Needed is the rear wall of a hollow beam that carries the three posts of an outdoor disconnector. Measured from the breaker's middle and the underside of the beam's top sheet, it stands between cheeks 954 mm apart, folded with an inner radius of 3 mm; the middle of a 2 mm floor meets its front 57 mm down; two springs 24 mm across pass through it at ±205 mm, 30 mm down, and tilt up to 14° about pivots 25 mm before its rear face; 5 mm brackets, each with a tab 24 mm high centred 30 mm down, stand against its front, 22.5 mm to each side of each spring, and a lever rest hangs on its rear, 106 mm left of the middle. The lines' pull twists the beam, whose section encloses 3,800 mm², with 180 N·m at each end, each spring pushes its two brackets forward with up to 430 N, and 600 ribs are made a year.

The rib has to close the beam at the back and still let two moving springs through. It is a flat 3 mm strip of S235, laser-cut and welded in, then galvanised and powder-coated with the frame.

Twisting puts 180 N·m / (2 x 3,800 mm²) = 24 N/mm along the wall, which is about 10 N/mm² beside a vent hole. The strip is 62 mm high: 4 mm stand below the floor and give its weld a corner to lie in.

Each spring has a slot 30 mm wide and 40 mm high, with 3 mm free at each side and the extra height for its tilt. Beside the slots are four narrow windows of 5.2 x 24.1 mm. The brackets' tabs stand in them, which places the brackets for welding.

The corners have a radius of 4 mm to clear the cheeks' folds. The strip is 953 mm long, as one of 954 mm, the full distance between the cheeks, jams wherever a frame is folded slightly narrow. The welds bridge the 0.5 mm at each end. A 12 mm hole near each end lets zinc and air pass during galvanising.

CAD program (FreeCAD, mm):

```python
"""Frame rib."""

import FreeCAD as App
import Part
from FreeCAD import Vector

SIDES = (-1, 1)
BOX_L = 960
END = BOX_L / 2
DECK_T = 3
RIB_H = 62
RIB_T = 3
FRAME_INSIDE = 2 * (END - DECK_T)
RIB_GAP = 0.5  # to each cheek, for frames folded slightly narrow; the welds bridge it
RIB_L = FRAME_INSIDE - 2 * RIB_GAP
BEAM_VENT = 12
TOGGLE_X = 205
TOGGLE_SPRING_D = 24
TRUNNION_DROP = 33
GUSSET_GAP = 40
GUSSET_T = 5
GUSSET_TAB = 24
GUSSET_X = [a * TOGGLE_X + b * (GUSSET_GAP + GUSSET_T) / 2 for a in SIDES for b in SIDES]


def pierce(shape, d, *places):
    """Round holes through the rib."""
    return shape.cut([Part.makeCylinder(d / 2, RIB_T, Vector(x, y, 0)) for x, y in places])


def upright_slot(length, width, x, y):
    """Slot cutter along y, centred on x, y."""
    r = width / 2
    h = length / 2 - r
    a, b = Vector(x + r, y - h, 0), Vector(x + r, y + h, 0)
    c, d = Vector(x - r, y + h, 0), Vector(x - r, y - h, 0)
    outline = Part.Wire([
        Part.LineSegment(a, b).toShape(),
        Part.Arc(b, Vector(x, y + h + r, 0), c).toShape(),
        Part.LineSegment(c, d).toShape(),
        Part.Arc(d, Vector(x, y - h - r, 0), a).toShape(),
    ])
    return Part.Face(outline).extrude(Vector(0, 0, RIB_T))


rib = Part.makeBox(RIB_L, RIB_H, RIB_T, Vector(-RIB_L / 2, -RIB_H, 0))
rib = rib.makeFillet(DECK_T + 1, [e for e in rib.Edges if e.BoundBox.ZLength > RIB_T / 2])

rib = rib.cut([
    upright_slot(40, TOGGLE_SPRING_D + 6, s * TOGGLE_X, DECK_T - TRUNNION_DROP) for s in SIDES
])

tab_w = GUSSET_T + 0.2
tab_h = GUSSET_TAB + 0.1
rib = rib.cut([
    Part.makeBox(tab_w, tab_h, RIB_T, Vector(x - tab_w / 2, DECK_T - TRUNNION_DROP - tab_h / 2, 0))
    for x in GUSSET_X
])

rib = pierce(rib, BEAM_VENT, *[(s * (FRAME_INSIDE / 2 - BEAM_VENT), -BEAM_VENT) for s in SIDES])

result = rib
Part.show(result)
```
